Spatter and grinding dust reach the last motor of a welding robot, which stands upright on the moving wrist 60 mm behind the torch axis. The part encloses it and should be light. Heights count from the machined seat on the wrist, which is 68 mm across, and 0° points at the torch: the motor's round mounting flange is 61.9 mm across and 10 mm high, with radial M3 threads at 5 mm height at 90°, 180° and 270°; the motor is 40 mm square and ends at 96 mm, and its plug reaches 29.9 mm from the centre. The motor's lead comes in at −25° and 87 mm height through a grommet for a 9 mm hole, and a 3 mm thick disc, 63.4 mm across, will close the top. Make 1,200 a year.

What limits the bore is the motor's flange, 61.9 mm across. A 62 mm bore slides over it and clears the plug, which reaches 29.9 mm from the centre, by 1.1 mm, so one plain diameter does both.

I turn the can from 6061-T6 tube with a 2 mm wall, 66 mm outside and 103 mm long. That is about 41 cm³, or 110 g, on a wrist that has to start and stop quickly. White paint protects the outside. The bore and the recess are masked, as the flange has only 0.1 mm of play in the bore and the disc is bonded to bare metal.

The top has a 63.6 mm recess, 3 mm deep, in which the disc lies flush on a small shoulder and can be bonded. Its underside is then at 100 mm, 4 mm above the motor.

Three 3.4 mm holes meet the flange's threads, so three screws free the can. The 9 mm hole for the grommet is drilled in the same jig.

The part in OpenSCAD (millimetres):

```openscad
/* Motor can. */

$fn = 192;
eps = 0.1;

CLEAR = 3.4;  // M3, ISO 273
CAN_R = 33;
CAN_WALL = 2;
CAN_LONG = 103;
MOTOR_FLANGE = 10;

CAN_LID = [2 * CAN_R - 2.4, 3];  // diameter and depth of the recess in the tube's end, into which a disc is bonded
EDGE = 0.3;  // chamfer on each square outside corner
CAN_SCREWS = [90, 180, 270];
CAN_INLET = [-25, 87];  // angle and height
CAN_GROMMET = 9;  // the grommet's hole

module motor_can() {
    bore = CAN_R - CAN_WALL;
    lid = CAN_LID[0] / 2;
    seat = CAN_LONG - CAN_LID[1];

    rotate_extrude()
        polygon([
            [bore, EDGE], [bore + EDGE, 0],
            [CAN_R - EDGE, 0], [CAN_R, EDGE],
            [CAN_R, CAN_LONG - EDGE], [CAN_R - EDGE, CAN_LONG],
            [lid + EDGE, CAN_LONG], [lid, CAN_LONG - EDGE],
            [lid, seat],
            [bore + EDGE, seat], [bore, seat - EDGE]
        ]);
}

// A radial hole through one side of the tube
module wall_hole(angle, z, d) {
    rotate([0, 0, angle])
        translate([CAN_R + eps, 0, z])
            rotate([0, -90, 0])
                cylinder(d = d, h = CAN_WALL + 2 + eps);
}

difference() {
    motor_can();
    for (a = CAN_SCREWS)
        wall_hole(a, MOTOR_FLANGE / 2, CLEAR);
    wall_hole(CAN_INLET[0], CAN_INLET[1], CAN_GROMMET);
}
```
